We need the housing round the beating valve of a suction pool cleaner, 30,000 a year; it also carries the foot, and its axis leans 43° from the floor, crossing the foot's centre line 46 mm up, from where distances u run up the axis. A soft foot pad pushes on from below and grips an octagonal edge 126 mm across flats and 3 mm thick, 31.5 mm over the floor; the valve's 52.4 mm inlet rim seats at u = 20 facing up the tube, its 45 to 38 mm body needs free room, and its neck has a 34 mm groove from u = 157.5 to 160. An outer tube is joined for good over u = 144 to 160 at 48 mm diameter, slots about 2 mm wide in the shell's ribs at u = 78 must stop rotation, and water must pass from the housing into the 29 to 43 mm ring gap above, with 0.3 bar suction inside and 66 N on the seat.

The valve's seat, room and neck all lie on one axis, so one straight core can form them from the mouth. I mould the housing in ABS, which can be solvent-welded to a tube of the same plastic.

The mouth is 53 mm across and steps to 46 mm at u = 20. That leaves a 3.5 mm shoulder for the 66 N. The bore then tapers at 0.6° to about 43 mm. With 2.3 mm walls, 0.3 bar gives 0.03 × 24 / 2.3 = 0.3 MPa.

A 2.5 mm plate closes the top. Its 34.2 mm hole takes the neck, and four curved ports, 2.6 mm wide, open about 245 mm² into the ring gap.

The octagonal flange is 3 mm thick, and its shape keeps the pad from turning. Its lower edge is bevelled 1.6 mm over 1.2 mm, so the pad starts easily. Two side keys, tapering with the draft, enter the shell's slots.

The model, in CadQuery:

```python
"""Chamber. The foot's flange and the leaning chamber, cored from the mouth up to the port plate."""

import math
import cadquery as cq

LEAN, TUBE_Z = 43, 46
TUBE = cq.Location(cq.Vector(0, 0, TUBE_Z), cq.Vector(0, 1, 0), 90 - LEAN)  # round pieces: z is u
CORE_DRAFT = 0.6
CORE_SLOPE = math.tan(math.radians(CORE_DRAFT))
FLANGE_AF, FLANGE_Z, FLANGE_T = 126, 31.5, 3  # an octagon
LEAD_IN, LEAD_IN_H = 1.6, 1.2  # on the flange, and the same on the foot pad's 3 mm lip: together the two bevels are wider than that lip, so the wet pad pushes on straight
MOUTH_R, SEAT_U, CHAMBER_BORE, CHAMBER_WALL, CHAMBER_U = 26.5, 20, 23, 2.3, 160
COLLAR_R, PLATE_T, PORT_R, PORT_W, PORT_ARC, PORTS = 17.1, 2.5, 19.9, 2.6, 62, 4
KEY_W, KEY_U = 2.6, 86  # two keys, in the slots of the shell's ribs at u = 78, stop it turning
MOUTH_OUT = MOUTH_R + CHAMBER_WALL
PLATE_U = CHAMBER_U - PLATE_T


def chamber_r(u):
    return CHAMBER_BORE + CHAMBER_WALL - CORE_SLOPE * (u - SEAT_U)


def polar(r, angle):
    return r * math.cos(math.radians(angle)), r * math.sin(math.radians(angle))


def chamber_core():
    """Mouth, seat, chamber, the collar for the diaphragm's neck and the four ports."""
    low, top = -62, chamber_r(PLATE_U) - CHAMBER_WALL
    core = (
        cq.Workplane("XZ")
        .polyline([
            (0, low),
            (MOUTH_R + CORE_SLOPE * (SEAT_U - low), low),
            (MOUTH_R, SEAT_U),
            (CHAMBER_BORE, SEAT_U),
            (top, PLATE_U),
            (COLLAR_R + 0.8, PLATE_U),
            (COLLAR_R + 0.05, PLATE_U + 1),
            (COLLAR_R, CHAMBER_U),
            (0, CHAMBER_U),
        ])
        .close()
        .revolve(360, (0, 0), (0, 1))
    )
    inner, outer, half = PORT_R - PORT_W / 2, PORT_R + PORT_W / 2, PORT_ARC / 2
    port = (
        cq.Workplane("XY", origin=(0, 0, PLATE_U))
        .moveTo(*polar(outer, -half))
        .threePointArc((outer, 0), polar(outer, half))
        .tangentArcPoint(polar(inner, half), relative=False)
        .threePointArc((inner, 0), polar(inner, -half))
        .tangentArcPoint(polar(outer, -half), relative=False)
        .close()
        .extrude(PLATE_T)
    )
    for k in range(PORTS):
        core = core.union(port.rotate((0, 0, 0), (0, 0, 1), (k + 0.5) * 360 / PORTS))
    return core


upright, low = TUBE.inverse, -60
step = SEAT_U + CHAMBER_WALL

body = (
    cq.Workplane("XZ")
    .polyline([
        (0, low),
        (MOUTH_OUT + CORE_SLOPE * (step - low), low),
        (MOUTH_OUT, step),
        (chamber_r(step), step),
        (chamber_r(CHAMBER_U), CHAMBER_U - 0.5),
        (chamber_r(CHAMBER_U) - 0.5, CHAMBER_U),
        (0, CHAMBER_U),
    ])
    .close()
    .revolve(360, (0, 0), (0, 1))
)

keys = (
    cq.Workplane("XY", origin=(0, 0, SEAT_U))
    .rect(KEY_W, 2 * (MOUTH_OUT - 0.3))
    .extrude(KEY_U - SEAT_U, taper=CORE_DRAFT)
)

flange = (
    cq.Workplane("XY", origin=(0, 0, FLANGE_Z))
    .polygon(8, FLANGE_AF - 2 * LEAD_IN, circumscribed=True)
    .workplane(offset=LEAD_IN_H)
    .polygon(8, FLANGE_AF, circumscribed=True)
    .workplane(offset=FLANGE_T - LEAD_IN_H)
    .polygon(8, FLANGE_AF, circumscribed=True)
    .loft(ruled=True)
)

below = cq.Workplane("XY", origin=(0, 0, FLANGE_Z - 200)).box(900, 900, 200, centered=(True, True, False))

chamber = (
    body.union(keys)
    .union(cq.Workplane(obj=flange.val().moved(upright)))
    .cut(cq.Workplane(obj=below.val().moved(upright)))
    .cut(chamber_core())
)

result = chamber
```
